- Stands under a blood tube while a needle is pushed down through its stopper.
- Datum: the deck's top and the tube's axis. The tube's round bottom, 13 mm in diameter, hangs 46 mm up.
- The tube is held from the side by a gripper that should not take the push: 13 N, at most 25.
- Afterwards the gripper turns the tube over, about a level axis 90 mm up that points at the sensor. Its bottom then sweeps a radius of 44.1 mm. The top of its cap is 38 mm from that axis.
- A sensor stands 24 mm from the tube's axis on one side.
- A leaking tube, up to 7 ml, must not reach the deck.
- The deck is 10 mm thick and can be drilled for screws from below.
- Blood and disinfectant; 100 a year.

Two jobs meet here: take the push and catch the drip. One block of acetal does both. It stands up to blood and to alcohol disinfectant, is kind to the tube, and mills easily at this number. Chlorine bleach attacks it and must be kept off.

The top is 45.6 mm up, 0.4 below the hanging tube. When the tube turns over, its bottom dips 0.1 mm lower than at rest, so a stop at 46 would rub. Under the needle's push the tube slips down in the jaws until it stands on the block. On a flat top it would stand 0.4 mm lower than it hangs. From there its bottom would sweep 44.5 mm, with only 44.4 between the axis and the block, and rub by 0.1 mm when it turns, unless the needle had pulled it up again on its way out. So the top of the anvil is hollowed 0.4 mm deep, to a radius of 44.8 mm about the gripper's axis: what stands in that hollow can turn without having to rise. The tube slips 0.7 mm before it stands.

It meets a 12 mm round anvil in the middle. Round this a sump 18 mm deep, 34 x 96 inside, holds about 56 ml, eight times a full tube. The outside is 40 x 102 mm, which leaves 4 mm to the sensor.

The turn sets the sump's length. When the tube lies level, its cap's top is 38 mm from the middle and its bottom 44. A sump 64 mm long would do for the upright tube, but it would end at 32 and its block at 35, and a leak would drip on the deck. This one reaches 48 mm each way.

Two M4 threads 44 mm apart come up from below, 12 mm deep. The block is 27.6 mm thick under the sump, and the drilled holes go 15.1 mm up with their points. That leaves 12.5 mm solid above them, so they cannot leak.

The model, in CadQuery:

```python
"""Tube stop. Its anvil takes the needle's thrust off the gripper's jaws, and the sump round it is for what a tube could spill. The tube turns over about an axis along x."""

import math
import cadquery as cq

PITCH = {2: 0.4, 3: 0.5, 4: 0.7, 5: 0.8, 6: 1, 8: 1, 19: 1, 22: 1}  # ISO metric; from M8 they are fine
DECK_Z = 800
HOUSING_L = 30
FLANGE_Z = 9
DISC_T = 4
MAGAZINE_FLOOR = 3
TUBE_Z = DECK_Z + HOUSING_L + FLANGE_Z + DISC_T + MAGAZINE_FLOOR
MIXER_SWEEP = 44  # from the turning axis down to the hanging tube's bottom
END_PLAY = 0.4
TUBE_STOP_HOLES = 44


def pair(pitch, middle=0):
    return middle - pitch / 2, middle + pitch / 2


def tapped(m, depth):
    """Blind threads; the tap drill goes three pitches deeper."""
    core, deep = m - PITCH[m], depth + 3 * PITCH[m]
    tip = deep + core / 2 / math.tan(math.radians(118 / 2))
    return (
        cq.Workplane("XZ")
        .polyline([(0, 0), (m / 2, 0), (m / 2, depth), (core / 2, depth), (core / 2, deep), (0, tip)])
        .close()
        .revolve(360, (0, 0), (0, 1))
    )


top = TUBE_Z - END_PLAY - DECK_Z
stop = cq.Workplane("XY").rect(40, 102).extrude(top).edges("|Z").fillet(8)

anvil = cq.Workplane("XY", origin=(0, 0, top - 18)).circle(12 / 2).extrude(18)
sump = (
    cq.Workplane("XY", origin=(0, 0, top - 18))
    .rect(34, 96)
    .extrude(18)  # as long as the level tube
    .edges("|Z")
    .fillet(5)
    .cut(anvil)
)
stop = stop.cut(sump)

# hollows the anvil, so that a tube standing on it can turn
sweep = (
    cq.Workplane("YZ", origin=(-10, 0, top + END_PLAY + MIXER_SWEEP))
    .circle(MIXER_SWEEP + 2 * END_PLAY)
    .extrude(20)
)
stop = stop.cut(sweep)

for y in pair(TUBE_STOP_HOLES):
    stop = stop.cut(tapped(4, 12).translate((0, y, 0)))

result = stop
```
